A vehicle lowers a row of prongs over a pipe handle and lifts it. Your part lets the handle up between two prongs and then keeps it there, with no motor.

From the pivot, the neighbouring prong's near face is 73 mm away, level with it. The pivot is a shoulder screw, 5 mm across and 6 mm long under its head. An identical screw stands 20 mm straight above and may serve as a stop. Both are fixed in the prong's flat side.

Handles are 21.3 or 26.7 mm across and come from below. The part must swing up, fall back by its own weight under water, and hold 20 N downward at 42 mm from the pivot. It may not swing below level. Seven are fitted to each vehicle and seven made a year, for fresh water.

I use a flat flap that turns on the lower screw, laser cut from 5 mm acrylic. It needs no coating, and 5 mm leaves play under the 6 mm shoulder even if the sheet is a little thick.

The flap reaches 55 mm, so the gap to the next prong is 18 mm when shut, too small for the 21.3 mm pipe. A curved slot around the upper screw stops it both ways: level, and 38° up. There the gap is about 28 mm, which lets the 26.7 mm pipe by. That margin is small, so the fall back behind the handle needs a test.

Acrylic hardly sinks, so a 4.5 mm hole at 42 mm takes a steel screw and nut as a weight.

The load puts 20 x 42 / 20 = 42 N on the stop, and about 5 MPa of bending at the pivot hole, well within acrylic's strength. The slot keeps 5.2 mm of material on each side.

The model, in CadQuery:

```python
"""Latch. A handle pushes it up on its way in; it falls back and keeps the handle. The ends of its slot are its stops."""

import math
import cadquery as cq

CLEAR = {3: 3.4, 4: 4.5, 5: 5.5}
LATCH_L = 55
LATCH_T = 5
LATCH_HUB_R = 8
LATCH_WEIGHT_X = 42
LATCH_SWING = 38  # at its stop the latch steers the handle past its tip and out of its sweep, so that it can fall back
LATCH_STOP_R, LATCH_SLOT_W, LATCH_TAIL_W = 20, 5.6, 16
PIVOT_D = 5

slack = math.degrees((LATCH_SLOT_W - PIVOT_D) / 2 / LATCH_STOP_R)
start, end = 90 + slack, 90 + LATCH_SWING - slack


def polar(r, angle):
    return r * math.cos(math.radians(angle)), r * math.sin(math.radians(angle))


def arc_slot(width):
    """A round-ended slot of this width along the stop arc, as thick as the latch."""
    inner, outer = LATCH_STOP_R - width / 2, LATCH_STOP_R + width / 2
    middle = (start + end) / 2
    return (
        cq.Workplane("XY")
        .moveTo(*polar(outer, start))
        .threePointArc(polar(outer, middle), polar(outer, end))
        .tangentArcPoint(polar(inner, end), relative=False)
        .threePointArc(polar(inner, middle), polar(inner, start))
        .tangentArcPoint(polar(outer, start), relative=False)
        .close()
        .extrude(LATCH_T)
    )


arm = (
    cq.Workplane("XY")
    .polyline([(0, 0.5 - LATCH_HUB_R), (0, LATCH_HUB_R - 0.5), (-LATCH_L, 4.5), (-LATCH_L, -4.5)])
    .close()
    .extrude(LATCH_T)
    .edges("|Z")
    .edges("<X")
    .fillet(4)
)

latch = cq.Workplane("XY").circle(LATCH_HUB_R).extrude(LATCH_T).union(arm).union(arc_slot(LATCH_TAIL_W))
for angle in (start, end):
    spoke = (
        cq.Workplane("XY")
        .pushPoints([polar(LATCH_STOP_R / 2, angle)])
        .slot2D(LATCH_STOP_R + LATCH_TAIL_W - 1, LATCH_TAIL_W - 1, angle)
        .extrude(LATCH_T)
    )
    latch = latch.union(spoke)
latch = latch.cut(arc_slot(LATCH_SLOT_W))

pivot_hole = cq.Workplane("XY").circle((PIVOT_D + 0.1) / 2).extrude(LATCH_T)
weight_hole = cq.Workplane("XY").center(-LATCH_WEIGHT_X, 0).circle(CLEAR[4] / 2).extrude(LATCH_T)

result = latch.cut(pivot_hole).cut(weight_hole)
```
